Inside a robot's balancer, two nested compression springs push on a piston, which pulls a rod.

- Cylinder: 164 mm bore, greased; stroke about 108 mm. Steel must not rub on steel.
- Guide strip from the roll: 9.7 mm wide, 1.5 mm thick.
- Outer spring: 113 mm inside, 157 mm outside. Inner spring: 75 mm inside, 105 mm outside. Both need centring, and the inner one's seat lies 6 mm nearer the springs' middle.
- Rod: M30 × 2 end, 32 mm long, beyond a 45 mm shoulder; the 4 mm next to the shoulder are undercut to 27 mm, and the other 28 mm are threaded. The springs push the piston away from that shoulder.
- Force: up to 26.5 kN, about two thirds of it from the outer spring.
- For fitting, two M12 screws press on the back of the piston, 62 mm from the axis.
- One for each balancer, 100 a year.

Everything here is round about one axis, so the piston is turned from C45 in steps. Two spigots, each 6 mm high, centre the springs with 1 mm of play on the diameter: 112 mm for the outer and 74 mm for the inner. The inner spring stands on the larger spigot, which gives the 6 mm offset.

Behind them is a 20 mm thick disc, 163 mm across. A groove 10 mm wide and 161 mm in diameter holds the guide strip, which stands 0.5 mm proud, so the steel edges stay off the bore. The disc's flat back takes the two fitting screws.

The M30 × 2 thread runs through all 32 mm and uses all 28 mm of the rod's thread. Treated as a simple beam, the disc bends with about 75 MPa at the thread, where it is thickest.

The model, in build123d:

```python
"""Balancer piston."""

import math
from typing import NamedTuple
from build123d import *

WAYS = {"+X": (1, 0, 0), "-X": (-1, 0, 0), "+Y": (0, 1, 0), "-Y": (0, -1, 0), "+Z": (0, 0, 1), "-Z": (0, 0, -1)}
LEAD_IN = 0.5  # chamfer on bores, spigots and shaft ends
STOCK = 3  # machining allowance of the castings


def oblong(x0, x1, y0, y1, r):
    return [(x0, y0, r), (x1, y0, r), (x1, y1, r), (x0, y1, r)]


def stepped(z, *steps, bore=False):
    """Points (diameter, z) of a turned contour from steps (diameter, length), with a lead-in at each open end."""
    points = []
    for d, length in steps:
        points += [(d, z), (d, z + length)]
        z += length
    lead = 2 * LEAD_IN * (1 if bore else -1)
    (d0, z0), (d1, z1) = points[0], points[-1]
    first = [(d0 + lead, z0), (d0, z0 + LEAD_IN)] if d0 else [points[0]]
    last = [(d1, z1 - LEAD_IN), (d1 + lead, z1)] if d1 else [points[-1]]
    return first + points[1:-1] + last


def bored(z, *steps):
    return stepped(z, *steps, bore=True)


class Turned(NamedTuple):
    """Outer and inner contour of a round piece, both with z rising."""
    outside: list
    inside: list = ()


class Facing(NamedTuple):
    """A round face: the stock above the plane goes."""
    name: str
    at: Plane
    d: float
    inner: float = 0
    stock: float = STOCK + 1


class Backface(NamedTuple):
    """A face that looks away from the spindle, cut with a disc from outside or through the bore."""
    name: str
    at: Plane
    d: float
    inner: float
    through_bore: bool = False
    stock: float = 6


class Bore(NamedTuple):
    """A seat below the plane, opened from a cored hole."""
    name: str
    at: Plane
    d: float
    depth: float
    cored: float = 0
    lead_in: bool = True


class Spigot(NamedTuple):
    """A round register that stands on the plane, with the face round it."""
    name: str
    at: Plane
    d: float
    height: float
    face_d: float


class Pocket(NamedTuple):
    """A pocket or flat whose floor is the plane."""
    name: str
    at: Plane
    length: float
    width: float
    depth: float
    r: float = 10.5


CAN_D = 180
CAN_WALL = 8
CAN_BORE = CAN_D - 2 * CAN_WALL
PISTON_T = 20
PISTON_THREAD = 30
OUTER_SPRING = (157, 22, 9)
INNER_SPRING = (105, 15, 14)
SPIGOT_H = 6
SPRING_SPIGOTS = [(outside - 2 * wire - 1, SPIGOT_H) for outside, wire, _ in (OUTER_SPRING, INNER_SPRING)]  # diameter and height; the inner spring stands on the outer's spigot
PISTON_L = PISTON_T + 2 * SPIGOT_H
STRIP_GROOVE = (CAN_BORE - 3, PISTON_L - 15, PISTON_L - 5)
PISTON = Turned(stepped(0, *SPRING_SPIGOTS[::-1], (CAN_BORE - 1, 5), (STRIP_GROOVE[0], PISTON_T - 10), (CAN_BORE - 1, 5)), bored(0, (PISTON_THREAD, PISTON_L)))


def corner_arc(before, corner, after, r):
    """Start, middle and end of the arc that rounds a corner."""
    p = Vector(*corner[:2])
    a, b = (Vector(*before[:2]) - p).normalized(), (Vector(*after[:2]) - p).normalized()
    half = math.radians(a.get_angle(b)) / 2
    return [p + a * (r / math.tan(half)), p + (a + b).normalized() * (r / math.sin(half) - r), p + b * (r / math.tan(half))]


def closed(runs):
    """The face inside corners and three-point arcs that straight lines join."""
    edges = []
    for run, following in zip(runs, runs[1:] + runs[:1]):
        if len(run) == 3:
            edges.append(Edge.make_three_point_arc(*run))
        if (run[-1] - following[0]).length > 1e-6:
            edges.append(Edge.make_line(run[-1], following[0]))
    return Face(Wire(edges))


def rounded(points):
    """A polygon from corners (x, y) or (x, y, radius)."""
    return closed([corner_arc(points[k - 1], p, points[(k + 1) % len(points)], p[2]) if p[2:] and p[2] else [Vector(*p[:2])] for k, p in enumerate(points)])


def level(axis, at):
    """The sketch plane across an axis: (y, z) for X, (x, z) for Y, (x, y) for Z."""
    return {"X": Plane.YZ.offset(at), "Y": Plane.XZ.offset(-at), "Z": Plane.XY.offset(at)}[axis]


def prism(axis, outline, start, end):
    return Solid.extrude(level(axis, start) * outline, Vector(WAYS["+" + axis]) * (end - start))


def revolved(at, points):
    """A body of revolution about the plane's normal, from corners (radius, height, rounding)."""
    return at * Solid.revolve(Plane.XZ * rounded(points), 360, Axis.Z)


def half_section(piece):
    inside = piece.inside or [(0, piece.outside[0][1]), (0, piece.outside[-1][1])]
    return Plane.XZ * rounded([(d / 2, z) for d, z in [*piece.outside, *inside[::-1]]])


def cutter(cut):
    """What a machined feature takes away."""
    match cut:
        case Facing():
            return [revolved(cut.at, oblong(cut.inner / 2, cut.d / 2, 0, cut.stock, 0))]
        case Backface():
            return [revolved(cut.at, oblong(0 if cut.through_bore else cut.inner / 2, cut.d / 2, -cut.stock, 0, 0))]
        case Bore():
            r, lead = cut.d / 2, LEAD_IN * cut.lead_in
            mouth = [(r, -lead), (r + lead, 0)] if lead else [(r, 0)]
            return [revolved(cut.at, [(0, -cut.depth), (r, -cut.depth), *mouth, (0, 0)])]
        case Spigot():
            r = cut.d / 2
            return [revolved(cut.at, [(r, 0), (cut.face_d / 2, 0), (cut.face_d / 2, cut.height), (r - LEAD_IN, cut.height), (r, cut.height - LEAD_IN)])]
        case Pocket():
            return [cut.at * prism("Z", rounded(oblong(-cut.length / 2, cut.length / 2, -cut.width / 2, cut.width / 2, cut.r)), 0, cut.depth)]
    r, top = cut.d / 2, (cut.counterbore or cut.d) / 2
    points = [(0, -cut.depth), (r, -cut.depth), *([(r, 0), (top, 0)] if cut.counterbore else []), (top, cut.above), (0, cut.above)]
    if cut.kind == "tap":
        core, floor = (cut.d - cut.pitch) / 2, -cut.depth - 2 * cut.pitch
        points[:1] = [(0, floor), (core, floor), (core, -cut.depth)]
    elif cut.kind == "ream blind":
        points[0] = (0, -cut.depth - 0.29 * cut.d)  # the drill's point
    return [revolved(Plane(place), points) for place in seats(cut)]


def machine(*cuts):
    """Cuts machined features into the part that is being built."""
    if cuts:
        add([tool for cut in cuts for tool in cutter(cut)], mode=Mode.SUBTRACT)


def seats(holes, lift=0):
    return [holes.at.location * Pos(x, y, lift) for x, y in holes.points]


def turned_piece(contour, *cuts):
    with BuildPart() as piece:
        revolve(half_section(contour), Axis.Z)
        machine(*cuts)
    return piece.part


result = turned_piece(PISTON)
```
